Close the port end of a drone's wing with a tip that curves upward and tapers the lift away.

- Datum: the wing's end face, with positions aft from the main spar line.
- End section: chord 223 mm, leading edge 60 mm ahead of the spar line, 12.5% thick, 2.2% camber, with a blunt trailing edge of 2.4 mm.
- The wing is hollow there for 10 mm inward. Its skins are 0.6 mm thick and need 0.1 mm for glue.
- Room: up to 250 mm further outboard.
- Air load: about 16 N at 3 g.
- Rain, sun, and knocks in handling.
- 60 a year.

A tip that tapers, sweeps back and bends upward at once has no easy mould parting, and 60 a year won't pay for a complicated tool. I sinter it in PA12, which is tough enough for knocks, and paint it.

It starts on the wing's own section and reaches 102 mm outboard and 46 mm up. On the way the chord shrinks from 223 to 52 mm and the section leans over to 58°. The change is gradual, so there is no corner in the airflow.

A spigot 10 mm long enters the wing. It is set in by 0.7 mm, for skin and glue. The body is hollow with walls of 1.2 to 1.5 mm, and is thicker along the leading edge, where it gets knocked. The outer end is solid. The cavity opens through the spigot, so loose powder can be emptied out before bonding.

The part in CadQuery (millimetres):

```python
"""Port winglet.

x runs outboard from the middle of the drone, and the wing's end face lies at x = 1620. y runs aft from the main spar line, and z up from the wing's chord plane.
"""

import math
import cadquery as cq

BOND = 0.1
TIP_X = 1620
WING_THICK, WING_CAMBER = 0.125, 0.022
SKIN = 0.6
SKIN_INSET = SKIN + BOND  # for all that is bonded inside the skins
EDGE = 2.4
WINGLET = [  # x, z, cant, leading edge, chord
    (TIP_X, 0, 0, -60, 223), (1650, 0.5, 4, -56, 218), (1678, 4, 16, -42, 203), (1699, 13, 34, -8, 168),
    (1713, 28, 50, 50, 111), (1722, 46, 58, 112, 52)]
WINGLET_SPIGOT = 10


def sin(a):
    return math.sin(math.radians(a))


def cos(a):
    return math.cos(math.radians(a))


def steps(a, b, count):
    return [a + (b - a) * k / count for k in range(count + 1)]


def root(f, a, b):
    """Where f changes its sign between a and b."""
    rising = f(b) > f(a)
    for _ in range(24):
        m = (a + b) / 2
        a, b = (a, m) if (f(m) > 0) == rising else (m, b)
    return m


def foil_point(u, le, chord, thick, camber=0, inset=0):
    """u runs from the trailing edge below (-1) round the nose (0) to the trailing edge above (1)."""
    def outside(v):
        t = v * v
        half = 5 * thick * chord * (0.2969 * abs(v) - 0.126 * t - 0.3516 * t ** 2 + 0.2843 * t ** 3 - 0.1036 * t ** 4) + EDGE / 2 * t
        return le + chord * t, 4 * camber * chord * t * (1 - t) * (1.2 - 0.4 * t) + math.copysign(half, v)

    (y, z), (y0, z0), (y1, z1) = outside(u), outside(u - 1e-6), outside(u + 1e-6)
    step = math.hypot(y1 - y0, z1 - z0)
    return y + inset * (z1 - z0) / step, z - inset * (y1 - y0) / step


def foil_side(foil, side, inset=0, end=None, count=16):
    """Points from the nose to the trailing edge, or to y = end."""
    last = side if end is None else root(lambda u: foil_point(u, *foil, inset)[0] - end, 0.1 * side, side)
    points = [foil_point(u, *foil, inset) for u in steps(0, last, count)]
    return points if end is None else points[:-1] + [(end, points[-1][1])]


def foil_wire(plane, foil, inset=0):
    end = foil[0] + foil[1] - 8 - 8 * inset if inset else None
    points = foil_side(foil, -1, inset, end)[:0:-1] + foil_side(foil, 1, inset, end)
    return cq.Workplane(plane).spline(points, parameters=steps(0, 1, len(points) - 1)).close()


def winglet():
    def section(row, inset=0, solid_nose=0):
        x, z, cant, le, chord = row
        plane = cq.Plane(origin=(x, 0, z), xDir=(0, 1, 0), normal=(cos(cant), 0, sin(cant)))
        return foil_wire(plane, (le + solid_nose, chord - solid_nose, WING_THICK, WING_CAMBER), inset)

    outside = cq.Solid.makeLoft([section(row).val() for row in WINGLET])
    spigot = section(WINGLET[0], SKIN_INSET).extrude(-WINGLET_SPIGOT)

    rows = [(TIP_X + 3, *WINGLET[0][1:]), *WINGLET[1:5]]
    hollow = cq.Solid.makeLoft([
        section(row, wall, nose).val()
        for row, wall, nose in zip(rows, (1.2, 1.2, 1.2, 1.5, 1.5), (2, 2, 3, 6, 8))])
    mouth = section((TIP_X + 5, *WINGLET[0][1:]), 2.2).extrude(-16)

    return cq.Workplane(obj=outside).union(spigot).cut(cq.Workplane(obj=hollow)).cut(mouth)


result = winglet()
```
